- Hollow rotor of a vertical-axis stage: joins a worm wheel below to a platform above, and lets a 35 mm light beam through.
- Datum: the upper face of the bearing's inner ring. Bore 50 mm, width 8 mm, ring's outside 55.6 mm.
- The wheel's hub has a 50.02 mm bore, is centred on this part below the ring, and presses on the ring's lower face. The wheel's web lies 11 mm below the datum, with 2.7 mm holes on a 45 mm circle at 0, 90, 180 and 270°, and a 2.5 mm dowel at 45°.
- The housing's opening is 61 mm across and ends 2 mm above the datum.
- The platform rests 5 mm above the datum, with a 44 mm pilot bore. M3 screws on a 54 mm circle at 45, 135, 225 and 315°; 3 mm dowel at 0°.
- Loads: 1.5 N m torque, under 1.5 N m tilt.
- −40 to +30 °C.
- 3 a year.

All the fits are round and share one axis, so this is a lathe part, with the holes milled afterwards. A 40 mm bore clears the beam and leaves 5 mm of wall inside the bearing. The M2.5 threads in that wall have only 1.25 mm on either side, so I prefer stainless 303 to aluminium. It also follows the bearing steel more closely in the cold.

A 54 mm shoulder touches the inner ring alone. Above it the flange widens to 60 mm and runs in the housing's 61 mm opening, a 0.5 mm gap that keeps dirt out. The lower end stops 0.15 mm short of the wheel's web, so the wheel's screws clamp the ring before the two pieces meet. A spigot 2 mm high centres the platform, and a dowel fixes its heading.

CAD program (FreeCAD, mm):

```python
"""Azimuth table. Hollow for the beam. z runs up from the stage's underside; the datum, the upper face of the bearing's inner ring, is at z = 27."""

import math
import FreeCAD as App
import Part
from FreeCAD import Vector

SLIP = 0.02  # play of a pilot or a dowel
PRESS = 0.02  # a pressed dowel's hole is reamed so much under size
SMALL_DOWEL = 2.5
NIP = 0.15  # the lower end stops so much short of the wheel's web, more than the ring's width may fall short
LEAD_IN = 0.3
PITCH = {2: 0.4, 2.5: 0.45, 3: 0.5, 4: 0.7, 5: 0.8}
CORE = {2: 1.6, 2.5: 2.05, 3: 2.5, 4: 3.3, 5: 4.2}


def polar(radius, angles):
    return [(radius * math.cos(math.radians(a)), radius * math.sin(math.radians(a))) for a in angles]


AZ_H = 32
APERTURE = 40
AZ_BEARING_D = 50
AZ_BEARING_B = 8
AZ_BEARING_Z = 19
AZ_TABLE_D, AZ_SHOULDER_D, AZ_SHOULDER_H, SPIGOT_D, SPIGOT_H = 60, 54, 0.5, 44, 2
AZ_WEB_Z = 12
AZ_WEB_T = 4
WHEEL_SCREWS, WHEEL_DOWEL = polar(22.5, range(0, 360, 90)), polar(22.5, [45])
TABLE_SCREWS, TABLE_DOWEL = polar(27, range(45, 360, 90)), polar(27, [0])


def over(points, z):
    """Places on a face that looks up."""
    return [(Vector(x, y, z), Vector(0, 0, -1)) for x, y in points]


def under(points, z):
    """Places on a face that looks down."""
    return [(Vector(x, y, z), Vector(0, 0, 1)) for x, y in points]


def drilled(shape, places, d, depth):
    for point, direction in places:
        shape = shape.cut(Part.makeCylinder(d / 2, depth, point, direction))
    return shape


def tapped(shape, places, d, depth, run_out=2):
    """A thread, with the core hole so many pitches deeper."""
    shape = drilled(shape, places, d, depth)
    if run_out:
        shape = drilled(shape, places, CORE[d], depth + run_out * PITCH[d])
    return shape


def revolved(profile):
    """A turned body from (diameter, z) corners."""
    points = [Vector(d / 2, 0, z) for d, z in profile]
    half = Part.Face(Part.makePolygon(points + points[:1]))
    return half.revolve(Vector(0, 0, 0), Vector(0, 0, 1), 360)


def led_in(d, z, way, inside=False):
    """The two corners of a lead-in at the end z of a round face that runs on in that direction."""
    return [(d + (2 if inside else -2) * LEAD_IN, z), (d, z + way * LEAD_IN)]


AZ_WEB_TOP, AZ_SHOULDER_Z = AZ_WEB_Z + AZ_WEB_T, AZ_BEARING_Z + AZ_BEARING_B
AZ_TABLE_END = AZ_WEB_TOP + NIP
AZ_TABLE_LOWER = [*led_in(AZ_BEARING_D, AZ_TABLE_END, 1), (AZ_BEARING_D, AZ_SHOULDER_Z), (AZ_SHOULDER_D, AZ_SHOULDER_Z),
                  (AZ_SHOULDER_D, AZ_SHOULDER_Z + AZ_SHOULDER_H), (AZ_TABLE_D, AZ_SHOULDER_Z + AZ_SHOULDER_H), (AZ_TABLE_D, AZ_H)]
AZ_TABLE_UPPER = [*led_in(SPIGOT_D - SLIP, AZ_H + SPIGOT_H, -1), (SPIGOT_D - SLIP, AZ_H), (AZ_TABLE_D, AZ_H)]

table = revolved([(APERTURE, AZ_TABLE_END), *AZ_TABLE_LOWER, *AZ_TABLE_UPPER[-2::-1], (APERTURE, AZ_H + SPIGOT_H)])
table = tapped(table, under(WHEEL_SCREWS, AZ_TABLE_END), 2.5, 5)
table = drilled(table, under(WHEEL_DOWEL, AZ_TABLE_END), SMALL_DOWEL - PRESS, 4)
table = tapped(table, over(TABLE_SCREWS, AZ_H), 3, AZ_H - AZ_SHOULDER_Z, 0)
table = drilled(table, over(TABLE_DOWEL, AZ_H), 3 - PRESS, AZ_H - AZ_SHOULDER_Z)

result = table
Part.show(result)
```
